- Holds one end of a braking-resistor unit on the open tail of a vehicle's frame.
- The frame there is two parallel steel tubes, 25 mm square with 2.5 mm corners, centred 40 mm to each side of the datum line. The unit sits above them, and welding to the tubes is allowed before coating.
- The unit's foot is 3 mm thick. At this end it has two holes for M5 × 10 screws, 15 mm to each side of the datum line. They go in from above, and there is no room to hold a nut below.
- The unit weighs 1.1 kg and shares its weight between two such supports. With shocks of 7 g, that is about 38 N here.
- It runs at up to 90 °C, in rain and road dirt.
- Needed: 200 a year.

A flat bridge between the tubes is enough. It is S235, which welds well to the tubes, laser cut from 4 mm plate, 20 × 90 mm with 2 mm corners.

At 90 mm it laps 17.5 mm onto each tube and stops 7.5 mm short of the outer edge, which leaves a ledge for the fillet weld. Two M5 threads go straight into the plate, so no nut is needed. The thickness comes from them: 4 mm gives five turns at 0.8 mm pitch. The screw reaches 10 − 3 = 7 mm below the foot, so its tip stands 3 mm out underneath, in the free space between the tubes.

Strength doesn't matter here. Each screw brings 19 N at 12.5 mm from the tube, 0.24 N m, and the section through a hole sees about 6 MPa.

The part in FreeCAD (millimetres):

```python
"""Chopper strap."""

import FreeCAD as App
import Part
from FreeCAD import Vector

SIDES = (-1, 1)  # left, right
PLATE_T = 4
CHOPPER_STRAP = (20, 90)
CHOPPER_SCREW_Y = 15
CHOPPER_STRAP_HOLES = [(0, side * CHOPPER_SCREW_Y) for side in SIDES]


def make_chopper_strap():
    """Lies across both lower rails; its M5 holes are between them."""
    width, length = CHOPPER_STRAP
    strap = Part.makeBox(width, length, PLATE_T, Vector(-width / 2, -length / 2, 0))
    corners = [
        e
        for e in strap.Edges
        if abs(e.Vertexes[0].X - e.Vertexes[1].X) < 1e-6
        and abs(e.Vertexes[0].Y - e.Vertexes[1].Y) < 1e-6
    ]
    strap = strap.makeFillet(2, corners)
    holes = [Part.makeCylinder(2.5, PLATE_T + 2, Vector(x, y, -1)) for x, y in CHOPPER_STRAP_HOLES]
    return strap.cut(holes)


result = make_chopper_strap()
Part.show(result)
```
